- Turns a robot's forearm when a rope loop pulls it.
- Datum: elbow axis and the arm's middle plane.
- Forearm ear: outer face at 28, inside Ø64, with five M4 threads evenly spaced on radius 24. A Ø32.5 bearing flange stands 1 proud of it and mustn't be pressed on. A Ø22 washer fills the centre from 29 to 32.5.
- Rope: 2 mm, centred on radius 37, at 23 from the plane. Two runs end here in Ø5.4 balls, which must go in by hand and stay put when slack.
- Beyond Ø64, the arm's body fills the space up to 18 from the plane within 40° of the forearm's line. The balls' place, 86.5° from that line, is open.
- The forearm's angle is set here after the rope is tight, over a few degrees.
- Torque: 35 N·m at the end stop, from 100 N on the grip and the forearm's 0.35 m.
- Clinic use; 20 a year.

The rope's line lies inboard of the ear's face, so the pulley is a cup: an Ø80 rim from 19 to 27 surrounds the ear, and a 3 mm web lies on its face. It is turned from 6061 and then milled.

A shallow Ø32.55 recess centres it on the bearing's flange, with 0.6 mm of room so that it never presses on it. The Ø26 bore clears the washer.

Each ball slides into a keyhole from the inner face. Its pocket is Ø5.5, but the slit to the rim is 4.4, too narrow for the ball. The rope lying in its groove stops the ball from sliding back.

Five arc slots allow ±8° of setting. The screws then hold by friction: with about 3,000 N each, 5 × 3,000 × 0.15 × 0.024 = 54 N·m, against 35 needed.

The model, in FreeCAD:

```python
"""Elbow pulley."""

import FreeCAD as App
import Part
from FreeCAD import Vector
from math import cos, radians, sin

Q2, Q3 = 68, 61  # upper arm above level, forearm below level
LEAD_IN = 0.4
F6903 = (32.5, 1.5)
FLOAT = 0.6
PULLEY_Z = 19
PULLEY_END = 27
FORK_OUT = 28
ELBOW_END = 29
FOLD_STOP = 153
REACH_STOP = 20
LOOP_ROPE = 2
LOOP_R = 37
LOOP_Z = 23
ELBOW_DISC = 80
DISC_POCKET = 66
ELBOW_PULLEY_FACE = 31
ELBOW_PULLEY_CUP = 71
ELBOW_PULLEY_BORE = 26
BALL_POCKET = 5.5
BALL_SLIT = 4.4
BALL_SPREAD = 5.5
SLOT_TURN = 8
ELBOW_SCREW_R = 24
ELBOW_SCREW_WAYS = range(10, 360, 72)


def polar(r, angle):
    return r * cos(radians(angle)), r * sin(radians(angle))


UPPER_WAY, FORE_WAY = 180 - Q2, 180 + Q3
FOLD = Q2 + Q3 - (FOLD_STOP + REACH_STOP) / 2  # how far the elbow stands from the middle between its two buffers
CLEAR = {2: 2.4, 3: 3.4, 4: 4.5, 5: 5.5}
ORIGIN = Vector(0, 0, 0)
UP = Vector(0, 0, 1)


def ball_pockets(angle, z, face=PULLEY_Z):
    """Two pockets in a pulley's inner face; a ball that rests on the floor lies on the rope's line.

    Keyholes: each ball's pocket, with a slit to the rim that is narrower than the ball.
    """
    depth = z + BALL_POCKET / 2 - face
    pocket = Part.makeCylinder(BALL_POCKET / 2, depth, Vector(LOOP_R, 0, face))
    slit = Part.makeBox(BALL_POCKET, BALL_SLIT, depth, Vector(LOOP_R, -BALL_SLIT / 2, face))
    keyhole = pocket.fuse(slit).removeSplitter()
    return [keyhole.rotated(ORIGIN, UP, a) for a in (angle - BALL_SPREAD, angle + BALL_SPREAD)]


def turned(*corners):
    """A solid turned about z, from corners (diameter, z). A third number chamfers the corner."""
    points = [Vector(c[0] / 2, 0, c[1]) for c in corners]
    outline = []
    for i, c in enumerate(corners):
        p = points[i]
        if len(c) == 3:
            for neighbour in (points[i - 1], points[(i + 1) % len(points)]):
                outline.append(p + (neighbour - p).normalize() * c[2])
        else:
            outline.append(p)
    face = Part.Face(Part.makePolygon(outline + [outline[0]]))
    return face.revolve(ORIGIN, UP, 360)


def rope_groove(z):
    r = (LOOP_ROPE + 0.1) / 2
    top, bottom = Vector(LOOP_R, 0, z + r), Vector(LOOP_R, 0, z - r)
    end = Part.Arc(top, Vector(LOOP_R - r, 0, z), bottom).toShape()
    sides = Part.makePolygon([bottom, Vector(LOOP_R + 10, 0, z - r), Vector(LOOP_R + 10, 0, z + r), top])
    face = Part.Face(Part.Wire([end] + sides.Edges))
    return face.revolve(ORIGIN, UP, 360)


def arc_slot(r, width, start, span, z):
    def at(radius, angle):
        return Vector(*polar(radius, angle), z)

    inner, outer = r - width / 2, r + width / 2
    middle, end = start + span / 2, start + span
    start_tip = at(r, start) - Vector(*polar(width / 2, start + 90), 0)
    end_tip = at(r, end) + Vector(*polar(width / 2, end + 90), 0)
    arcs = [
        Part.Arc(at(outer, start), at(outer, middle), at(outer, end)),
        Part.Arc(at(outer, end), end_tip, at(inner, end)),
        Part.Arc(at(inner, end), at(inner, middle), at(inner, start)),
        Part.Arc(at(inner, start), start_tip, at(outer, start)),
    ]
    return Part.Face(Part.Wire([arc.toShape() for arc in arcs]))


def clamp_slots(r, ways, z, depth):
    """Arc slots for M4 screws."""
    return [arc_slot(r, CLEAR[4], way - SLOT_TURN, 2 * SLOT_TURN, z).extrude(UP * depth) for way in ways]


pilot, face = F6903[0] + 0.05, ELBOW_PULLEY_FACE
pocket_way = FORE_WAY - UPPER_WAY - FOLD

part = turned((pilot, FORK_OUT, 0.3), (DISC_POCKET, FORK_OUT), (DISC_POCKET, PULLEY_Z, LEAD_IN), (ELBOW_DISC, PULLEY_Z, LEAD_IN), (ELBOW_DISC, PULLEY_END, LEAD_IN), (ELBOW_PULLEY_CUP, PULLEY_END),
              (ELBOW_PULLEY_CUP, face, 0.6), (ELBOW_PULLEY_BORE, face, LEAD_IN), (ELBOW_PULLEY_BORE, ELBOW_END + FLOAT), (pilot, ELBOW_END + FLOAT))
part = part.cut(rope_groove(LOOP_Z))
# turn the seam of the round faces into a ball pocket, so that it splits no face
part = part.rotated(ORIGIN, UP, pocket_way - BALL_SPREAD)
part = part.cut(clamp_slots(ELBOW_SCREW_R, [-way for way in ELBOW_SCREW_WAYS], FORK_OUT, face - FORK_OUT))
part = part.cut(ball_pockets(pocket_way, LOOP_Z))

result = part.removeSplitter()
Part.show(result)
```
